- 120 a year, for the front of a robot's wrist, in full view of guests.
- It clamps the last axis's reducer into the wrist and closes the gap round the turning flange.
- Datum: distances x along the flange axis from the wrist's bending axis.
- Wrist nose: Ø64, ends at x = 50, with a recess of 56.4 mm.
- Reducer: flange Ø56 with its front at x = 47 and four M3 clearance holes on a 50 mm circle at 45°. Its fixed bearing ring is Ø43 and ends at x = 54.
- Behind the reducer: the motor housing's flange, from x = 41 back to 37, with the same clearance holes; then the wrist's M3 threads, 8 mm deep.
- Tool flange: Ø40, turns from x = 57 to 70.
- A 3 mm gauge pin at radius 25.5 and 0°, opposite the dimple in the nose, sets the axis's zero against the tool flange's pin hole.
- Load: 40 N at x = 140, and 12 N m about the axis.

The ring has to press on the reducer and not on the wrist. Its 56 mm spigot reaches down to the reducer's flange at x = 47, and its shoulder stays 0.3 mm clear of the nose. All the screw force therefore goes into the clamped flange.

The load is small: 40 N × 93 mm is 3.7 N m, or about 74 N on a screw of the 50 mm circle when the forearm's roll brings it to the top. The 12 N m about the axis are held by friction: they ask 480 N at the screws' radius, and four M3 tightened to 1.5 kN each give 720 N at a friction of 0.12. Four M3 × 30 pass through ring, reducer and motor housing and 6 mm into the wrist, with their heads sunk 3 mm so that the face is flush.

Outside, the ring matches the nose at 64 mm and steps down to 60 at the front. Inside, it clears the bearing ring with 43.3 mm, then closes to 41 mm round the flange, a running gap of 0.5 mm.

It is round throughout, so it is turned from 304, drilled and polished; bare steel keeps its look where paint would chip. A reamed 3 mm hole takes the gauge. The screws would let the ring go on in four ways, so it is fitted with this hole opposite the nose's dimple.

The part in OpenSCAD (millimetres):

```openscad
// Wrist ring. Z is the brief's x, from the wrist's bending axis.

$fn = 96;

FLANGE_L = 70;
CLEAR = 3.4;  // M3
SEAM = 0.3;
over = 0.1;

// The strain-wave unit, size 14
flange = [56, 6];  // diameter, thickness
bolts = [50, 4, 45];  // circle, count, first angle
front_d = 43;  // the output bearing's outer ring
output_z = 18;

NOSE_D = 64;
NOSE_X = 50;
J6_X = FLANGE_L - 11;
RING_X1 = 64;
RING_X0 = J6_X - output_z + flange[1];

c = 0.7;  // lead-in on the outer edges
step_z = RING_X1 - 8;
flange_r = flange[0] / 2;
nose_r = NOSE_D / 2;
rim_r = nose_r - 2;
seat_r = (front_d + 0.3) / 2;
lip_r = 41 / 2;

sunk = [6, 3];  // counterbore: diameter, depth

pin_d = 3;
pin_depth = 5;
pin_core = pin_d - 0.2;
pin_drilled = pin_depth + 1;

// The half section, through corners [radius, z]
module wrist_ring() {
    rotate_extrude($fn = 192)
        polygon([
            // outside
            [flange_r - c, RING_X0],
            [flange_r, RING_X0 + c],
            [flange_r, NOSE_X + SEAM],
            [nose_r - c, NOSE_X + SEAM],
            [nose_r, NOSE_X + SEAM + c],
            [nose_r, step_z - c],
            [nose_r - c, step_z],
            [rim_r, step_z],
            [rim_r, RING_X1 - c],
            [rim_r - c, RING_X1],
            // inside
            [lip_r + c, RING_X1],
            [lip_r, RING_X1 - c],
            [lip_r, step_z + c],
            [lip_r + c, step_z],
            [seat_r, step_z],
            [seat_r, RING_X0 + c],
            [seat_r + c, RING_X0]
        ]);
}

module ring_holes() {
    for (k = [0 : bolts[1] - 1])
        rotate([0, 0, bolts[2] + 360 * k / bolts[1]])
            translate([bolts[0] / 2, 0, 0]) {
                translate([0, 0, RING_X0 - over])
                    cylinder(d = CLEAR, h = RING_X1 - RING_X0 + 2 * over);
                translate([0, 0, RING_X1 - sunk[1]])
                    cylinder(d = sunk[0], h = sunk[1] + over);
            }
}

// Reamed blind hole with the drill's point below it
module ring_zero() {
    translate([25.5, 0, RING_X1])
        rotate_extrude()
            polygon([
                [0, over],
                [0, -pin_drilled - pin_core / 2 * tan(20)],
                [pin_core / 2, -pin_drilled],
                [pin_core / 2, -pin_depth],
                [pin_d / 2, -pin_depth],
                [pin_d / 2, over]
            ]);
}

difference() {
    wrist_ring();
    ring_holes();
    ring_zero();  // at the last axis's zero a gauge joins it to the tool flange's pin hole
}
```
